Service staff pull a rack unit's controller out to the rear on this carrier, bare-handed, once two captive M3 thumbscrews are loose. From the bay's centreline (plus toward the case's side), the shelf's top and the rear panel's outer face, the panel's opening is 95 mm wide and 70.4 mm high, the screws' 5.5 mm ferrules sit at (−51.5, 34) and (54, 34), and a 3.5 mm release pin passes at (52, 22); on the panel's outside the drive bays' plates end at −57.5, and a 9 mm grommet for the shipping lock stands out 1.2 mm at (54, 2); hold-downs on the shelf leave 1.8 mm of height and 94.8 mm of width. The board's underside is 6 mm up on 6 mm standoffs at ±40 mm, 30 and 173 mm ahead of the panel, and its top, 7.6 mm up, carries jacks 16 x 13.5 mm at 25, 12 x 11 mm at 0 and 13 x 13.5 mm at −23 that must be reached from behind; the yearly need is 4,000.

Floor, face and grip are one piece of 1.5 mm galvanised steel, laser-cut and bent. It slides under the 1.8 mm hold-downs with 0.3 mm to spare, and its edges are tumbled smooth because hands pull it.

The floor is 94 mm wide, for the 94.8 mm between the hold-downs. It runs 183 mm into the bay, past the front standoffs, and its front corners are cut off by 4 mm to lead it in.

The face is 118 mm wide, from −57 to 61, and rises 74 mm above the shelf, so it covers the opening and reaches both screws, and stops 0.5 mm short of the drive bays' plates. Notches beside the bend let the narrow floor turn into the wide face; they are 9 mm high, and the one toward the case's side clears the lock's grommet by 2.5 mm.

At the top a 40 mm tongue bends out as the grip and ends 19.25 mm beyond the face. The jack cut-outs start 0.4 mm below the board's top and leave about 0.5 mm round each jack. The standoffs press into 4.2 mm holes, and a 4 mm hole passes the release pin.

The part in OpenSCAD (millimetres):

```openscad
/* Controller tray, placed as in the case: the bay's centreline is x = -159, with the case's side toward -x,
   the shelf's top is z = 14, and the rear panel's outer face is y = 745, with the rear toward +y. */

$fn = 96;
eps = 0.01;

CLINCH_HOLE = 4.2;
PCB = 1.6;
STANDOFF = 6;
DEPTH = 745;
COIL_X = 211;
COIL_Z = 36;
MODULE_X = [112, 206];
PLATE_X = [102, 220];
MODULE_H = 70;
MODULE_Z = [14, 94];
MODULE_MID = (MODULE_X[0] + MODULE_X[1]) / 2;
THUMBS = [[107.5, 34], [213, 34]]; // controller: x, and height over the bay's shelf
FERRULE_D = 5.5;
CONTROLLER_Z = MODULE_Z[0] + STANDOFF;
TRAY_T = 1.5;
CONTROLLER_SCREWS = [for (x = [-199, -119], y = [572, 715]) [x, y]];
LAN_X = -184;
USB_X = -159;
SERIAL_X = -136;

z = MODULE_Z[0];
y = DEPTH + TRAY_T / 2;
top = CONTROLLER_Z + PCB;
nose = 562;
rim = z + MODULE_H + 4;
inner = TRAY_T; // bend radii
outer = 2 * TRAY_T;
grip_top = rim + 4 + TRAY_T / 2;

// points of a quarter bend about c, from angle a to angle b
function bend(c, r, a, b, n = 24) =
    [for (i = [0 : n]) let (t = a + (b - a) * i / n) c + r * [cos(t), sin(t)]];

// extrudes a YZ profile along +x, from x
module along_x(x, length) {
    translate([x, 0, 0])
        rotate([90, 0, 90])
            linear_extrude(length)
                children();
}

// floor and back wall
module plate() {
    c = [DEPTH + TRAY_T - outer, z + outer];
    along_x(-PLATE_X[1], PLATE_X[1] - PLATE_X[0])
        polygon(concat(
            [[nose, z]],
            bend(c, outer, -90, 0),
            [[DEPTH + TRAY_T, rim], [DEPTH, rim]],
            bend(c, inner, 0, -90),
            [[nose, z + TRAY_T]]
        ));
}

module grip() {
    c = [DEPTH + outer, grip_top - outer];
    along_x(-MODULE_MID - 20, 40)
        polygon(concat(
            [[DEPTH, rim - 5]],
            bend(c, outer, 180, 90),
            [[y + 20, grip_top], [y + 20, grip_top - TRAY_T]],
            bend(c, inner, 90, 180),
            [[DEPTH + TRAY_T, rim - 5]]
        ));
}

// the floor is narrower than the back wall
module sides() {
    for (i = [0, 1]) {
        plate = PLATE_X[i];
        module_x = MODULE_X[i];
        translate([plate < module_x ? -module_x : -plate - eps, 550, z - 1])
            cube([abs(plate - module_x) + eps, y + 2 - 550, 10]);

        // chamfer at the nose
        translate([-module_x, nose, z - 1])
            cylinder(r = 4, h = 10, $fn = 4);
    }
}

// connector openings
module openings() {
    for (c = [[LAN_X, 16.8, 14], [USB_X, 13, 11.6], [SERIAL_X, 14, 14]]) {
        h = c[2];
        translate([c[0], y, top + (h - 0.4) / 2])
            cube([c[1], 2, h + 0.4], center = true);
    }
}

module back_hole(x, height, d) {
    translate([x, y, height])
        rotate([90, 0, 0])
            cylinder(d = d, h = 8, center = true);
}

difference() {
    union() {
        plate();
        grip();
    }
    sides();
    openings();

    // holes in the back wall for the thumb screws' ferrules and for the release pin (at COIL_X, COIL_Z)
    for (t = THUMBS)
        back_hole(-t[0], z + t[1], FERRULE_D);
    back_hole(-COIL_X, COIL_Z, 4);

    // controller standoffs in the floor
    for (p = CONTROLLER_SCREWS)
        translate([p[0], p[1], z])
            cylinder(d = CLINCH_HOLE, h = 8, center = true);
}
```
